- Keeps a long, soft compression spring straight inside a whisk's handle. Datum: the spring's upper seat, depths downward.
- Upper end: a plastic socket, 16.9 mm across and 4 mm deep from the datum.
- Lower end: a plastic seat with its floor at 120.7 mm and a rim 7 mm high, 17.2 mm across at the floor, 17.4 mm at 5 mm up and flared above that.
- Spring: 14 mm outside, 170 mm free, working between 118 and 38 mm.
- A 15 mm brim under the spring slides 80 mm along the inside.
- Splashes and a dishwasher at 70 °C; the guide must not bind or bow when hot.
- 300,000 needed each year.

A spring 170 mm long on a 13 mm mean diameter would buckle without a wall round it. The load on that wall is small, so I use extruded polypropylene tube cut to length, with one even section and no mould.

The outside is 17 mm, a 0.1 mm press in the upper socket and a loose fit in the lower seat. A 0.6 mm wall leaves a 15.8 mm bore, which gives the brim 0.4 mm a side and the spring 0.9 mm.

Heat sets the length. Polypropylene grows by about 0.00015 per degree, so 119 mm heated by 50 °C gains roughly 0.9 mm. At 119.2 mm the tube stops 1.5 mm above the seat's floor and can grow without bowing. It still reaches 5.5 mm into the rim, so it stays centred.

The part in FreeCAD (millimetres):

```python
"""Spring guide. Z = 0 is its lower end and Z points up; the spring's upper seat is level with its top end, at z = 119.2."""

import FreeCAD as App
import Part
from FreeCAD import Vector

LENGTH = 344
HANDLE_L = 137
TOP_SHEET = 0.8
HANDLE_Z = LENGTH - HANDLE_L
COLLAR_Z = 12.5
ANCHOR_WEB = 3
GUIDE_D, GUIDE_WALL, GUIDE_GAP = 17, 0.6, 1.5  # the gap under the guide lets it grow in hot water
ANCHOR_Z = LENGTH - TOP_SHEET - ANCHOR_WEB  # height of the spring's upper seat in the whisk
GUIDE_Z = HANDLE_Z + COLLAR_Z + GUIDE_GAP
GUIDE_L = ANCHOR_Z - GUIDE_Z
outer = GUIDE_D
bore = GUIDE_D - 2 * GUIDE_WALL
height = GUIDE_L

result = Part.makeCylinder(outer / 2, height).cut(Part.makeCylinder(bore / 2, height))
Part.show(result)
```
